- Horizontal plate of a carriage that runs under a gantry beam. A welding arm hangs from it.
- Datum: the arm's vertical first axis; x along the beam, y across it.
- Above: two guide blocks at x = −130 and 275, y = 170, each with four M8 threads on a 50 mm square.
- Below: the arm's foot, with M16 bolts at x = ±170, y = ±100 that reach 25 mm in, and 8 mm pins at x = ±185, y = 0.
- Drive: a pinion 66 mm across its teeth rises through at x = 400, y = 60. Its mounting plate has M10 threads 55 mm in x and 95 mm in y from there.
- An upright plate with two more guide blocks stands against the edge at y = −300, and must be square to the upper blocks. Its three M12 screws stand at x = −170, 20 and 200, at half the plate's thickness, and reach 21 mm in.
- One carriage has a buffer with an M10 stud on its +x end, at y = −80.
- Load: a 250 kg arm, tilting moment 2.7 kN m.
- 18 a year.

Everything on this carriage takes its position from one plate, so it is a single piece of S235, 680 by 525 by 30 mm, cut, drilled and milled.

Tilting about the narrow bolt spacing loads each arm bolt with 2,700 / (2 × 0.2) = 6.8 kN, plus 0.6 kN of weight. The 30 mm thickness holds the full 25 mm of M16 thread. It also leaves at least 8 mm of steel beside the three M12 holes tapped into the front edge for the upright plate.

On top, only the two strips under the guide blocks are skimmed, 100 mm wide and 1 mm deep, which spares milling the whole face. The front edge is milled in the same set-up, so it comes out square to them. The arm's foot bolts to the underside over x = ±200 and, with its round middle, y = ±172, and rolled plate is not flat to the few tenths of a millimetre that the foot needs. So a seat from x = −200 to 205 and y = −180 to 180 is milled there, 1 mm deep and parallel to the strips; at least 28 mm of thickness remains for the M16 threads. The seat's two inner corners have a 25 mm radius for the cutter, clear of the foot. An 80 mm hole passes the 66 mm pinion. All three plates get the buffer's M10 hole, which keeps them interchangeable.

CAD program (CadQuery, mm):

```python
"""Sled plate."""

import cadquery as cq


def corners(x, y, centre=(0, 0)):
    return [(centre[0] + i * x, centre[1] + j * y) for i in (-1, 1) for j in (-1, 1)]


CLEAR = {3: 3.4, 4: 4.5, 5: 5.5, 6: 6.6, 8: 9, 10: 11, 12: 13.5, 16: 17.5, 24: 25}
HEAVY = 30
PAD = 20
GUIDE_35 = {"height": 55, "pattern": 50}  # size 35 profile rail and its narrow block
BLOCK_SEAT, SKIM = 100, 1
CROSS_PINION = {"module": 3, "teeth": 20}
DRIVE_SCREWS = corners(55, 95)
BEAM_W = 450
STAND_OFF = PAD + GUIDE_35["height"] - SKIM
UNDER_RAIL_Y = 170
UNDER_RACK_Y = 30
CROSS_PITCH_R = CROSS_PINION["module"] * CROSS_PINION["teeth"] / 2
SLED = (-200, 480)
SLED_BLOCKS, SLED_SCREWS, SLED_DRIVE = (-130, 275), (-170, 20, 200), (400, UNDER_RACK_Y + CROSS_PITCH_R)
SLED_FRONT = -BEAM_W / 2 - STAND_OFF
SLED_EDGE = SLED_FRONT - SKIM
ARM_DOWELS = [(0, -185), (0, 185)]
ARM_BOLTS = corners(100, 170)
SLED_SEAT = (SLED[0] - 50, 205, -180, 180, 25)  # milled under the plate for the arm's foot; it runs out over the -x edge


def block_screws(guide, centres):
    return [p for centre in centres for p in corners(guide["pattern"] / 2, guide["pattern"] / 2, centre)]


SLED_BUFFER = cq.Workplane("YZ", origin=(SLED[1], -80, HEAVY / 2))  # where two carriages share a beam

block_seats = (
    cq.Workplane("XY", origin=(0, 0, HEAVY - SKIM))
    .pushPoints([(x, 0) for x in SLED_BLOCKS])
    .rect(BLOCK_SEAT, 2 * BEAM_W)
    .extrude(SKIM)
)

x0, x1, y0, y1, seat_r = SLED_SEAT
arm_seat = (
    cq.Workplane("XY", origin=(x0, y0, 0))
    .box(x1 - x0, y1 - y0, SKIM, centered=False)
    .edges("|Z")
    .fillet(seat_r)
)

plate = (
    cq.Workplane("XY", origin=(SLED[0], SLED_EDGE, 0))
    .box(SLED[1] - SLED[0], BEAM_W / 2 - SLED_EDGE, HEAVY, centered=False)
    .cut(block_seats)
    .cut(arm_seat)
    .copyWorkplane(SLED_BUFFER)
    .circle(10 / 2)
    .cutBlind(-20)
    .copyWorkplane(cq.Workplane("XY", origin=(0, 0, HEAVY)))
    .pushPoints(block_screws(GUIDE_35, [(x, UNDER_RAIL_Y) for x in SLED_BLOCKS]))
    .hole(CLEAR[8])
    .pushPoints([(y, x) for x, y in ARM_BOLTS])
    .hole(16)
    .pushPoints([(y, x) for x, y in ARM_DOWELS])
    .hole(8)
    .pushPoints([SLED_DRIVE])
    .hole(80)
    .pushPoints([(SLED_DRIVE[0] + x, SLED_DRIVE[1] + y) for x, y in DRIVE_SCREWS])
    .hole(CLEAR[10])
    .copyWorkplane(cq.Workplane("XZ", origin=(0, SLED_EDGE, 0)))
    .pushPoints([(x, HEAVY / 2) for x in SLED_SCREWS])
    .circle(12 / 2)
    .cutBlind(-25)
)

result = plate
```
